- The last bracket of a snake robot ends in a flat web. This part joins everything in the tail to it. Two a year.
- Datum: the web's back face; heights run toward the tail.
- Web: 8.2 mm centre hole, M2.5 clearance holes on 16 x 12 mm and on 26 x 15 mm.
- A loose plastic frame, 3.3 mm thick with a 33.4 x 20.4 mm window, lies on the web and must not be clamped.
- Two side covers, facing the short sides of that window: inner faces 21.7 mm from the spine, each with two M2.5 screws 18 mm apart at 6.25 mm height.
- Under each cover a rubber cable sleeve, 5.5 mm across, may lie along the spine, centred 23.3 mm from it. It is to be squeezed to 4.9 mm.
- Circuit board, 40 mm, with solder joints on its underside, held by two spacers with 6 mm M2.5 studs, 18 mm apart on a line parallel to the covers.
- End cap: 26 mm inner radius. Body radius 28 mm.
- The tether's pull arrives through the spacers.

Fourteen threads and the tether's pull meet in this part, so I make it of metal: 6061 bar, milled in two set-ups.

A foot of 33 x 20 mm, 3.5 mm high, passes through the frame's window and leaves the frame 0.2 mm of float. An 8 mm pilot centres it in the web. Eight M2.5 threads take the web's screws.

Above the foot is a 6 mm disc of 28 mm radius, cut to flats 43.4 mm apart for the covers. That thickness leaves room for their threads, which are drilled into the flats in a jig. A shallow bed in each flat, 0.85 mm deep, forms the inner side of the sleeve's seat.

On the back, two 2 mm pads lift the board so that its solder joints clear the metal. Two lips of 25.6 mm radius centre the cap.

The model, in CadQuery:

```python
"""Tail plate. Joins the tail to the last bracket; z = 0 is the face on the web, and X points to a side cover."""

import cadquery as cq

LINK = 70
BODY_R = 28
SEAT_PLAY = 0.3  # between a side cover and the bracket's arm
SERVO_L = 46.5
SERVO_NOSE = 11.25
SERVO_END = LINK + SERVO_NOSE - SERVO_L
END_HOLES = (16, 12)
HORN_SPAN = 38
M25 = 2.5
M25_DRILL = 2.05
RUN_OUT = 1.5
SHEET = 2
FORK_PLAY = 0.4  # of the bracket's arms over the joint between them
ARM_FACES = (HORN_SPAN / 2 + SHEET, HORN_SPAN / 2 + FORK_PLAY + SHEET)  # outer faces of the bracket's two arms, from the spine
WEB_FRONT = 29.25
WEB_BACK = WEB_FRONT + SHEET
CORNER_HOLES = (26, 15)  # beside the bracket's bends, where the joint's torque enters the web
BLOCK_L, BLOCK_W, BLOCK_CORNER = 33, 20, 3.5
BLOCK_T = SERVO_END - WEB_BACK
PILOT_D = 8
PILOT_H = 1.5
EDGE = 0.3
CHEEK_FACE = max(ARM_FACES) + SEAT_PLAY
SLEEVE_SEAT = 4.9
PLATE_T = 6
CHEEK_SCREW_X = 37.5
CHEEK_SCREW_Z = 9
CHEEK_THREAD, WEB_THREAD, CORNER_THREAD, CORNER_DEPTH = 6, 7.5, 3.8, 4.6
REGISTER_R, REGISTER_H, REGISTER_GAP = 25.6, 1.5, 42
TAIL_GRIP_R, BED_D = 23.3, 10
BED_Y = TAIL_GRIP_R + (BED_D - SLEEVE_SEAT) / 2
POST_Z = 9
POST_STUD = 6
PAD_D, PAD_H = 6, 2
SIDES = (1, -1)
FAR = 4 * BODY_R


def four(spacing):
    return [(u * spacing[0] / 2, v * spacing[1] / 2) for u in SIDES for v in SIDES]


def end_holes():
    return four(END_HOLES)


def corner_holes():
    return four(CORNER_HOLES)


def posts():
    return [(0, side * POST_Z) for side in SIDES]


back = BLOCK_T + PLATE_T
web = cq.Workplane("XY").workplane(invert=True)
top = cq.Workplane("XY").workplane(offset=back + PAD_H)

pilot = cq.Workplane("XY").circle(PILOT_D / 2).extrude(-PILOT_H).faces("<Z").edges().chamfer(EDGE)
disc = cq.Workplane("XY").workplane(offset=BLOCK_T).circle(BODY_R).extrude(PLATE_T)
plate = (
    cq.Workplane("XY")
    .rect(BLOCK_L, BLOCK_W)
    .extrude(BLOCK_T)
    .edges("|Z")
    .fillet(BLOCK_CORNER)
    .union(pilot)
    .union(disc)
)

# two lips that centre the cap, pads for the board, flats for the side covers
lips = (
    cq.Workplane("XY")
    .workplane(offset=back)
    .circle(REGISTER_R)
    .extrude(REGISTER_H)
    .cut(cq.Workplane("XY").box(FAR, REGISTER_GAP, FAR))
)
pads = cq.Workplane("XY").workplane(offset=back).pushPoints(posts()).circle(PAD_D / 2).extrude(PAD_H)
plate = plate.union(lips).union(pads).intersect(cq.Workplane("XY").box(2 * CHEEK_FACE, FAR, FAR))

# a bed in each flat for a cable sleeve
plate = plate.copyWorkplane(top).rarray(2 * BED_Y, 1, 2, 1).hole(BED_D)

plate = plate.copyWorkplane(web).pushPoints(end_holes()).cboreHole(M25_DRILL, M25, WEB_THREAD)
plate = (
    plate.copyWorkplane(web)
    .pushPoints(corner_holes())
    .cboreHole(M25_DRILL, M25, CORNER_THREAD, CORNER_DEPTH)
)
plate = (
    plate.copyWorkplane(top)
    .pushPoints(posts())
    .cboreHole(M25_DRILL, M25, POST_STUD, POST_STUD + RUN_OUT)
)
for side in SIDES:
    flat = cq.Plane(origin=(side * CHEEK_FACE, 0, CHEEK_SCREW_X - WEB_BACK), xDir=(0, 1, 0), normal=(side, 0, 0))
    plate = (
        plate.copyWorkplane(cq.Workplane(flat))
        .rarray(2 * CHEEK_SCREW_Z, 1, 2, 1)
        .cboreHole(M25_DRILL, M25, CHEEK_THREAD, CHEEK_THREAD + RUN_OUT)
    )

result = plate
```
